- Purpose: holds up the guide screw of a suspension spring in a small indoor robot.
- Datum: top of the 4 mm floor plate, z = 0.
- Below: the plate has a 9 mm hole; an M8 screw reaches 8 mm above the plate.
- Above: a shoulder screw with a 10 mm shoulder and 13 mm of M8 thread. Its shoulder must rest at z 27.5, which sets the height of the upper spring's washer.
- A rubber stop ring, 18 mm outside and 6.5 mm high, lies on the same face round the shoulder.
- Around it: a coil spring of 21.4 mm inside diameter, which must not rub.
- Load: 200 N pull when the wheel is pushed up, 160 N push through the rubber ring when the caster is.
- Dry indoor air with mopping water below.
- Quantity: 6,000 a year.

This is a plain round spacer with a thread at each end, so it is turned from bar and parted off. Free-cutting steel machines fast, and 200 N is little for it: the ring of metal round the M8 thread has π/4 × (18² - 8²) = 204 mm², so the pull gives 1 MPa. Zinc plating covers the mopping water.

The diameter is 18 mm. That supports the rubber ring and leaves 1.7 mm to the spring all round. The length is 27.5 mm, face to face, since it sets the washer's height.

The threads are 10 mm deep below and 15 above, 2 mm more than each screw needs. With the run-out for the taps, the two drillings meet inside, so the post can be drilled straight through. The screw ends stay 6.5 mm apart. The ends have 0.5 mm chamfers.

The model, in CadQuery:

```python
"""Spring post."""

import cadquery as cq

PITCH = {3: 0.5, 4: 0.7, 5: 0.8, 6: 1, 8: 1.25}  # ISO 261 coarse threads
PAN_Z = 33
PAN_T = 4
PAN_TOP = PAN_Z + PAN_T
POST_CHAMFER = 0.5
TYRE_D = 165
PIVOT_Z = TYRE_D / 2
TAIL_Z = 6
SEAT_WEB = 5
SPRING_L, LOAD_SPRING_L = PIVOT_Z + TAIL_Z - SEAT_WEB / 2 - PAN_TOP, 41  # the upper one is fitted shorter, and presses the tyre down
SPRING_TOP = PAN_TOP + SPRING_L + SEAT_WEB + LOAD_SPRING_L
SPRING_POST_D = 18
SPRING_POST_THREADS = (10, 15)
GUIDE_L = 70
WASHER_T = 2.5
GUIDE_Z = SPRING_TOP + WASHER_T - GUIDE_L
SPRING_POST_L = GUIDE_Z - PAN_TOP

d = SPRING_POST_D
length = SPRING_POST_L
size = 8
depths = SPRING_POST_THREADS
drill = size - PITCH[size]  # the tap drills from the two ends meet, so this goes right through

result = (
    cq.Workplane("XY")
    .circle(d / 2)
    .extrude(length)
    .edges("%CIRCLE")
    .chamfer(POST_CHAMFER)
    .faces(">Z")
    .workplane()
    .hole(drill)
    .faces("<Z")
    .workplane()
    .hole(size, depths[0])
    .faces(">Z")
    .workplane()
    .hole(size, depths[1])
)
```
